The on-off slider of a handheld toy remote needs a cap for the thumb. Datum: the middle of the switch lever's travel; y along the travel; heights z from the remote's seam; mm.

- Lever: 1.5 x 1.5, from z 3.1 to 6.1, moving 1 each way with about 2 N.
- Opening in the front: 10.5 long and 7.3 wide, its centre at y -0.3, outer face at z 5.8.
- Under the front there is a recess 17.6 long and 9.3 wide, also centred at y -0.3, with its ceiling at z 4.4.
- No gap into the remote may show at either end of the travel.
- The cap is put on the lever before the front closes over it, and must not come out afterwards.
- 50,000 a year.

The opening has to be longer than the cap for it to move, so something must cover the rest. I put a plate under the cap, 14.2 x 8.9 mm and 1 mm thick. At both ends of the travel it overlaps the opening by at least 0.5 mm and still clears the recess. Lying under the front, it also keeps the cap in.

The visible part is 7.4 x 6.9 mm and stands 1.2 mm above the face. An arched ridge across it, rising another 0.9 mm, gives the thumb a hold, and two shallow arrowheads point the way.

The lever enters a square socket 3 mm deep. The socket is 1.6 mm wide with four small ribs that stand 0.05 mm into the lever. They crush as the cap goes on, so it sits without rattle even on a lever a few hundredths undersize.

ABS moulded in one piece does all this without slides.

CAD program (CadQuery, mm):

```python
"""Slider cap."""

import cadquery as cq

CRUSH_D, CRUSH = 0.8, 0.05  # crush ribs in push fits, and how far each stands into what it grips
BOARD_T = 1
SS12_DEPTH, SS12_LEVER = 3.5, 3
LEVER = 1.5
PANEL_Z = 5.8
FLANGE_T = 1
SLIDER_ROOM = 2.7
SLIDER_W = 6.9
SLIDER_L = 7.4
RIDGE_R = 7
REMOTE_BOARD_Z = -1.4
MAT_Z = REMOTE_BOARD_Z + BOARD_T
SLIDER_Z = MAT_Z + SS12_DEPTH + 0.2
SIDES = (-1, 1)


def crush_ribs(across, z, height, crush=CRUSH):
    """Four ribs that grip a shank of that width."""
    return (
        cq.Workplane("XY", origin=(0, 0, z))
        .polarArray((across + CRUSH_D) / 2 - crush, 0, 360, 4)
        .circle(CRUSH_D / 2)
        .extrude(height)
    )


def lever_socket(z, height):
    side = LEVER + 0.1
    return (
        cq.Workplane("XY", origin=(0, 0, z))
        .rect(side, side)
        .extrude(height)
        .cut(crush_ribs(LEVER, z, height))
    )


def make_slider_cap():
    top, half = PANEL_Z + 1.2, SLIDER_W / 2 - 0.3
    # for the thumb, arched across the cap
    ridge = (
        cq.Workplane("YZ")
        .polyline([(-1.6, top - 0.5), (1.6, top - 0.5), (0.6, top + 1), (-0.6, top + 1)])
        .close()
        .extrude(half, both=True)
        .intersect(
            cq.Workplane("XZ")
            .center(0, top + 0.9 - RIDGE_R)
            .circle(RIDGE_R)
            .extrude(2, both=True)
        )
    )

    w, end = SLIDER_W / 2, SLIDER_L / 2
    p = (
        cq.Workplane("XY", origin=(0, 0, SLIDER_Z + FLANGE_T))
        .moveTo(w, end - 1.3)
        .threePointArc((0, end), (-w, end - 1.3))
        .lineTo(-w, 1.3 - end)
        .threePointArc((0, -end), (w, 1.3 - end))
        .close()
        .extrude(top - SLIDER_Z - FLANGE_T)
        .faces(">Z")
        .edges()
        .fillet(0.4)
        .union(ridge)
    )
    for s in SIDES:
        p = p.cut(
            cq.Workplane("XY", origin=(0, 0, top))
            .polyline([(-1.2, s * 1.8), (1.2, s * 1.8), (0, s * 3)])
            .close()
            .extrude(-0.25)
        )
    flange = (
        cq.Workplane("XY", origin=(0, 0, SLIDER_Z))
        .rect(SLIDER_W + 2, SLIDER_L + 2 * (SLIDER_ROOM + 0.7))
        .extrude(FLANGE_T)
    )
    return p.union(flange).cut(lever_socket(SLIDER_Z, SS12_LEVER))


result = make_slider_cap()
```
